- Joins a balancer's pull rod to the lower arm of an industrial arm.
- Datum: machined face of the arm's ear; z away from it.
- Ear: 45 mm bore, 20 deep, with an M16 thread running on from its floor.
- Rod end: a maintenance-free spherical bearing with a 45 mm bore. Its inner ring is 32 wide, stands on the ear's face, and is 51 mm across at its ends.
- The rod's eye reaches to z 35; its bore there is 68 mm.
- Pull: up to 35 kN across the pin, at z 16. It swings with every move of the arm.
- All turning must happen on the bearing's ball, not on the pin.
- Fitted from outside, with the springs held; 150 a year.

35 kN at 16 mm from the ear is 560 N m on a pin held at one end only. At 45 mm diameter with a 17.5 mm hole, its section of 8,740 mm³ sees 64 MPa. C45 as supplied is ample, and the pin is simply turned and blackened.

The shank is 44.96 mm, a close fit in bearing and ear. It enters the ear by 19.5 mm, so it stops short of the floor and the head can pull tight. The head, 53 mm across and 7 mm thick, covers the end of the inner ring and stays clear of the eye's 68 mm bore.

An M16 screw through the pin clamps head, ring and ear together. The ring can't turn on the pin then, so the movement stays on the ball, and the clamped faces help to carry the bending.

CAD program (FreeCAD, mm):

```python
"""Ear pin."""

import FreeCAD as App
import Part
from FreeCAD import Vector

LEAD = 1
SLIP = 0.04
CLEAR = {3: 3.4, 4: 4.5, 5: 5.5, 6: 6.6, 8: 9, 10: 11, 12: 13.5, 16: 17.5, 20: 22, 24: 25}  # ISO 273
EAR = {"pin": 45, "seat": 20}
EYE = {"bearing": (45, 68, 32)}  # ISO 12240-1 GE 45: its outer ring is narrower than its inner


def chamfered(corners):
    """The points of a turned outline; a corner (r, z, c) is broken by c."""
    points = []
    for before, corner, after in zip(corners[-1:] + corners[:-1], corners, corners[1:] + corners[:1]):
        here = Vector(corner[0], 0, corner[1])
        if len(corner) > 2:
            for other in (before, after):
                side = Vector(other[0], 0, other[1]) - here
                points.append(here + side.normalize() * corner[2])
        else:
            points.append(here)
    return points


def turned(corners):
    """Revolves an outline of (r, z) about z."""
    points = chamfered(corners)
    half = Part.Face(Part.makePolygon(points + points[:1]))
    return half.revolve(Vector(0, 0, 0), Vector(0, 0, 1), 360)


def ear_pin_outline():
    """z = 0 is the face of the ear."""
    r, w = (EAR["pin"] - SLIP) / 2, EYE["bearing"][2]
    return [
        (CLEAR[16] / 2, 0.5 - EAR["seat"]),
        (r, 0.5 - EAR["seat"], LEAD),
        (r, w),
        (r + 4, w, 0.3),
        (r + 4, w + 7, LEAD),
        (CLEAR[16] / 2, w + 7),
    ]


outline = ear_pin_outline()

result = turned(outline)
Part.show(result)
```
